- Fixed half of a push handle's lockable joint on a cleaning robot; the handle swings 144°.
- Datum: where the handle's axis meets the outer face of a 3 mm steel wall. x outward, y rear, z up, mm.
- Wall: 5.5 holes at (y,z) 22.3,0 and -7,±19.5; M5 x 30 screws from inside.
- Pivot: a shoulder screw, M8 thread 13 long, its shoulder seated at x 22.
- The turning hub, Ø50, faces this part at x 39.3. Its stop lug is 24° wide, between radii 21.8 and 24.6, and reaches in to x 36.5.
- A steel lock disc 6.35 thick, with five lugs 8 wide (radius 14.5 to 18.5), must lock here from x 36.2 outward, and slide in 4 to free the hub. A Ø15 spring behind it rests at x 22.
- Worst torque: 100 N at 384, all on this side.
- It passes an opening of 56.8 x 54.8 in the outer cover: y -27.4 to 29.4, z ±27.4, corner radius 12.4. Splashes, and visible.

A lugged pocket, a stop track, a spring well and four threaded bosses in one visible body: die casting in A380 forms them all, and only the threads are cut afterwards. Powder coating gives the finish.

The body is a hollow pad of 56 x 54 mm with 3 mm walls, which just fills the cover's opening. A round neck carries it out to x 39, 0.3 mm short of the hub.

The pocket is 6.8 mm deep. The locked disc sits 2.8 mm deep in it; pushed in by 4 mm it lies 0.45 mm below the face, and the hub is free. At 38 N m each lug presses with 38 / 5 / 0.0165 = 460 N on 3.5 × 2.8 mm, about 47 MPa, which the alloy bears well.

An 18 mm well behind the pocket holds the spring round the pivot. The rim has a notch of 173°: the lug's 24°, the 144° of swing, and 2.5° of room at each end. Its ends are the handle's hard stops. In a notch of 168° the lug meets them before the locked disc has taken up its play, 1.1° here and 0.8° in the hub, and 38 N m then puts 38 / 0.023 = 1650 N on 2.3 × 2.5 mm, about 290 MPa, where A380 yields at about 160. With the room, the disc bears the torque, and the ends stop only a freed handle; they hold about 55 N at its grip before they yield. A freed handle can overrun its lock by 2.5°, or 17 mm at the grip, which still clears the outer cover by 1.4 mm; it is then drawn back a little for the disc to catch.

The model, in build123d:

```python
"""Left hub base. Its x is 160 more than the brief's: the wall's outer face is at x 160."""

from math import asin, cos, degrees, radians, sin, tan
from build123d import *

WALL = 3
DRAFT = 1


def polar(r, angle, centre=(0, 0)):
    return (centre[0] + r * cos(radians(angle)), centre[1] + r * sin(radians(angle)))


HUB_D = 50
PAD = (-27, 29, 27, 12)
PAD_X = 196
NECK_X = 199
LUGS = 5
LUG_W = 8
LUG_R = 18.5
DISC_R = 14.5
LOCK_TRAVEL = 4
SWING = 2 * 360 / LUGS
DISC_X = 196.2
SHOULDER_X = 182
HUB_SCREWS = [(22.3, 0), (-7, 19.5), (-7, -19.5)]
FRAME_X = 160
CUT = Mode.SUBTRACT


def at_x(x):
    return Plane.YZ.offset(x)


def taper(depth, angle=DRAFT):
    return depth * tan(radians(angle))


def outline(*corners):
    """A face from its corners (u, v) or (u, v, radius)."""
    points, edges, ends = [Vector(c[0], c[1]) for c in corners], [], []
    for k, (p, c) in enumerate(zip(points, corners)):
        back, on = (points[k - 1] - p).normalized(), (points[(k + 1) % len(points)] - p).normalized()
        half, r = radians(back.get_angle(on)) / 2, c[2] if len(c) > 2 else 0
        ends.append((p + back * (r / tan(half)), p + on * (r / tan(half)), p + (back + on).normalized() * (r / sin(half) - r), r))
    for k, (a, b, middle, r) in enumerate(ends):
        if (a - ends[k - 1][1]).length > 1e-6:
            edges.append(Edge.make_line(ends[k - 1][1], a))
        if r:
            edges.append(Edge.make_three_point_arc(a, middle, b))
    face = Face(Wire(edges))
    return face if face.normal_at().Z > 0 else -face


def rect(u0, u1, v0, v1, r=0, r1=None):
    """A rectangle with corner radius r at v0 and r1 at v1."""
    r1 = r if r1 is None else r1
    return outline((u0, v0, r), (u1, v0, r), (u1, v1, r1), (u0, v1, r1))


def tapering(plane, shape, depth, angle=DRAFT):
    """The sketches at both ends of shape(grow), carried depth along the plane's normal and narrowing by the angle."""
    return [plane * shape(0), plane.offset(depth) * shape(-taper(abs(depth), angle))]


def rod(plane, at, d, depth, angle=0):
    start = Plane(plane.from_local_coords((*at, 0)), x_dir=plane.x_dir, z_dir=plane.z_dir * (1 if depth > 0 else -1))
    if angle:
        return Solid.make_cone(d / 2, d / 2 - taper(abs(depth), angle), abs(depth), start)
    return Solid.make_cylinder(d / 2, abs(depth), start)


def bosses(plane, points, d, depth, angle=0):
    add([rod(plane, p, d, depth, angle) for p in points])


def holes(plane, points, d, depth, angle=0):
    add([rod(plane, p, d, depth, angle) for p in points], mode=CUT)


def sector(r0, r1, a0, a1, centre=(0, 0)):
    inner, outer = ([(*polar(r, a, centre), 0) for a in (a0, (a0 + a1) / 2, a1)] for r in (r0, r1))
    return Face(Wire([Edge.make_line(inner[0], outer[0]), Edge.make_three_point_arc(*outer), Edge.make_line(outer[2], inner[2]),
                      Edge.make_three_point_arc(*inner[::-1])]))


def rim_of(part, axis, end):
    """The edges round the first (0) or last (-1) face along an axis."""
    return part.faces().sort_by(axis)[end].outer_wire().edges()


def pad_outline(grow=0, at=(0, 0)):
    front, rear, half, r = PAD
    return rect(at[0] + front - grow, at[0] + rear + grow, at[1] - half - grow, at[1] + half + grow, r + grow)


STOP_LUG = 24
STOP_ROOM = 2.5  # degrees at each end of the notch: more than the lock's play, so that the disc bears the torque


def lock_outline(grow=0):
    half, root, tip, corners = LUG_W / 2 + grow, DISC_R + grow, LUG_R + grow, []
    edges, step = [], 360 / LUGS
    for k in range(LUGS):
        a, spread, land = k * step, degrees(asin(half / root)), degrees(asin(half / tip))
        corners = [(*polar(r, a + b), 0) for r, b in ((root, -spread), (tip, -land), (tip, 0), (tip, land),
                                                      (root, spread), (root, step / 2), (root, step - spread))]
        edges += [Edge.make_line(*corners[:2]), Edge.make_three_point_arc(*corners[1:4]), Edge.make_line(*corners[3:5]),
                  Edge.make_three_point_arc(*corners[4:])]
    return Face(Wire(edges))


LOCK_FLOOR, PIVOT_THREAD, HUB_BOSS, HUB_THREAD = DISC_X - LOCK_TRAVEL, 16, 178, 10


def base_casting():
    floor = LOCK_FLOOR
    with BuildPart() as base:
        loft(tapering(at_x(FRAME_X), pad_outline, PAD_X - FRAME_X))
        fillet(rim_of(base, Axis.X, -1), 1.5)
        bosses(at_x(PAD_X), [(0, 0)], HUB_D - 1.6, NECK_X - PAD_X, 2)
        loft(tapering(at_x(FRAME_X), lambda g: pad_outline(g - WALL), floor - WALL - FRAME_X, 1.5), mode=CUT)
        for (y, z), turn in zip(HUB_SCREWS, (0, 90, 270)):  # bosses that stand on the steel wall and run into the pad's side
            loft(tapering(Plane(Location(at_x(floor)) * Pos(y, z) * Rot(0, 0, turn)), lambda g: outline((-5.8 - g, -5.8 - g, 5.8 + g),
                    (5.4, -5.8 - g), (5.4, 5.8 + g), (-5.8 - g, 5.8 + g, 5.8 + g)), FRAME_X - floor))
        holes(at_x(FRAME_X), HUB_SCREWS, 6.6, HUB_BOSS - FRAME_X, 1)
        bosses(at_x(floor), [(0, 0)], 23.5, SHOULDER_X - WALL - floor, 1.5)
        bosses(at_x(SHOULDER_X), [(0, 0)], 15.5, -PIVOT_THREAD, 1.5)
        loft(tapering(at_x(NECK_X), lambda g: lock_outline(g + 0.45), floor - NECK_X, 2), mode=CUT)
        holes(at_x(floor), [(0, 0)], 18, SHOULDER_X - floor, 2)
        extrude(at_x(NECK_X) * sector(LUG_R + 2.8, HUB_D, -SWING - STOP_LUG / 2 - STOP_ROOM, STOP_LUG / 2 + STOP_ROOM), PAD_X - NECK_X, mode=CUT)
    return base.part


with BuildPart() as base:
    add(base_casting())
    holes(at_x(SHOULDER_X), [(0, 0)], 8, -PIVOT_THREAD)
    holes(at_x(HUB_BOSS), HUB_SCREWS, 5, HUB_THREAD)
    holes(at_x(HUB_BOSS), HUB_SCREWS, 4.2, HUB_THREAD + 4)

result = base.part
```
